- Job: lead a robot's cable harness through the middle of a hollow reducer, and give an oil seal its running surface.
- Datum: the reducer's output face, z = 0, up into the aluminium link that turns with it.
- In the link: a 54 H7 seat from z = 0 to 8, then a shoulder with a 50 mm bore. The tube is held here.
- An O-ring, 48 x 2, must seal between tube, seat and output face.
- Below: a shaft with a 36 mm bore spins round the tube at up to 4000 rpm.
- Oil seal 34 x 44 x 7, from z = -81.5 to -88.5. The tube is pushed down into it.
- The harness needs 28 mm clear and twists 170° each way; it bends as it leaves at the top.
- The joint warms from 20 to 60 °C, in oil.
- 300 a year.

The seal fixes the outside at 34 mm and the harness wants 28, so I take a 28 mm bore, never under size, and a 3 mm wall. That leaves 1 mm all round inside the spinning shaft. The tube is turned from C45, ground for the seal lip and blackened.

It reaches down to z = -92, past the seal, and its end tapers to the usual 31 mm over the last 3.5 mm to lead the lip on. A taper to 33 mm would be too blunt: the free lip of a 34 mm seal is itself about 33 mm across, and the edge could catch and fold it. With a 30 mm bore, the taper to 31 mm would leave only 0.5 mm of wall at the end, too thin to round, and the harness twists against the bore's edge there too. The 28 mm bore leaves 1.5 mm, so that edge is rounded to 1 mm, which leaves a rim of 0.5 mm. At the top the bore flares from 28 to 35 mm over 6 mm, where the cables bend. On a bare corner at either end of the flare the twisting harness could chafe through, so the lower one is rounded to 5 mm and the mouth to 2 mm.

The collar is 54.07 mm across and is pressed against the link's shoulder. The widest H7 seat takes 0.030 of that grip, and 40 K of warming takes 54 × 11e-6 × 40 = 0.024, which still leaves 0.016 mm. The collar goes in top edge first. Left sharp, that edge could shave the aluminium, and stand off the shoulder on the radius in the seat's corner, so it has a 0.5 mm chamfer. A step under the collar, 48 mm across, leaves a gland 1.5 mm high, so the 2 mm O-ring is squeezed by a quarter.

The model, in FreeCAD:

```python
"""A1 guide tube."""

import FreeCAD as App
import Part
from FreeCAD import Vector

Z = Vector(0, 0, 1)
O_RING = {"A1": 48, "A4": 31}
O_GLAND = 1.5
SEAL_LEAD = {"A1": (31, 3.5), "A4": (19, 1.5)}  # leads the oil seal's lip on: diameter of the tube's end, length of its taper


def profile(*points):
    """Half a section through a round piece: diameter, z."""
    corners = [Vector(d / 2, 0, z) for d, z in points]
    return Part.Face(Part.makePolygon(corners + corners[:1]))


OUTPUT_GRIP = {"A1": 11, "A2": 8, "A3": 8.5, "A4": 10.5, "A5": 8, "A6": 3.5}  # metal under the output screws' heads
TUBE = {"A1": (34, 28, 92, 54, 0.07), "A4": (20, 17, 72, 37, 0.06)}  # d, bore, length, collar, tight


def collar_h(axis):
    return OUTPUT_GRIP[axis] - 3


def guide_tube(axis):
    """Lines the spinning bore of a hollow reducer, and is the ground land of the oil seal. Its collar is pressed home in the link, and squeezes an O-ring on the output face, z = 0."""
    d, bore, length, collar, tight = TUBE[axis]
    high, ring, (end, taper) = collar_h(axis), O_RING[axis], SEAL_LEAD[axis]
    return ([(end, -length), (d, taper - length), (d, 0.2), (ring, 0.2), (ring, O_GLAND), (collar - 0.4, O_GLAND), (collar + tight, O_GLAND + 0.5), (collar + tight, high - 0.5), (collar + tight - 1, high)],
            [(bore, -length), (bore, high - 6), (bore + 7, high)])


outside, bore = guide_tube("A1")

low, high = outside[0][1], outside[-1][1]
piece = profile(*outside, *bore[::-1]).revolve(Vector(0, 0, 0), Z, 360)
for z, r in ((low, 1), (high - 6, 5), (high, 2)):  # the bore's edges, on which the harness twists
    circles = [e for e in piece.Edges if isinstance(e.Curve, Part.Circle) and abs(e.CenterOfMass.z - z) < 0.1]
    piece = piece.makeFillet(r, [min(circles, key=lambda e: e.Curve.Radius)])

result = piece
Part.show(result)
```
